This is the pressure chamber and frame of a hand-worked ear syringe, 1,200 a year. Take its front end face as datum. That end sits in a recess of 34.1 mm bore and 8.2 mm depth; the rear end enters a threaded band, also of 34.1 mm bore, whose 1.5 mm thick lip lies on the barrel's end face and narrows from 34 mm to 32.5 mm towards the barrel. Both are joined on permanently with a 0.05 mm gap a side. Two leather cups, formed to 32.7 mm at the lip, slide inside and need 0.7 mm of interference on diameter. Their lips travel between 1 mm and 100.2 mm from the datum, and they are put in from the rear. Inside pressure reaches 0.15 MPa, with oily water at up to 40 °C. The outside is on show and is handled bare.

The cups fix the bore at 32 mm and the end fittings fix the outside at 34 mm, so the wall is 1 mm. Pressure asks little of it: 0.15 x 16 / 1 = 2.4 MPa. Those sizes suit mandrel-drawn 70/30 brass tube, whose bore can be left as drawn. Leather lips follow it without boring or honing.

The length is 101 mm. The rearmost lip stops at 100.2 mm, and the lead-in starts at 100.5 mm, so the lip always bears on the full bore. The lead-in is 0.5 mm long at 30 degrees and opens the mouth to about 32.6 mm. The cups are formed to 32.7 mm, so the band's lip first gathers them to 32.5 mm, and the lead-in then eases the leather into the bore. Both outer edges are broken by 0.2 mm, which helps them enter the fittings. The tube is faced and chamfered in a collet and buffed outside.

CAD program (CadQuery, mm):

```python
"""Barrel. z = 0 is the rear end face; the front end face, the brief's datum, is at z = -101."""

from math import radians, tan
import cadquery as cq

barrel_d, barrel_l = 34, 101
bore = 32  # as drawn over the mandrel
lead_in, lead_angle = 0.5, 30  # eases the cups in
edge = 0.2  # broken edges

mouth = bore / 2 + lead_in * tan(radians(lead_angle))

result = (
    cq.Workplane("XZ")
    .polyline(
        [
            (bore / 2, -barrel_l),
            (barrel_d / 2 - edge, -barrel_l),
            (barrel_d / 2, -barrel_l + edge),
            (barrel_d / 2, -edge),
            (barrel_d / 2 - edge, 0),
            (mouth, 0),
            (bore / 2, -lead_in),
        ]
    )
    .close()
    .revolve(360, (0, 0, 0), (0, 1, 0))
)
```
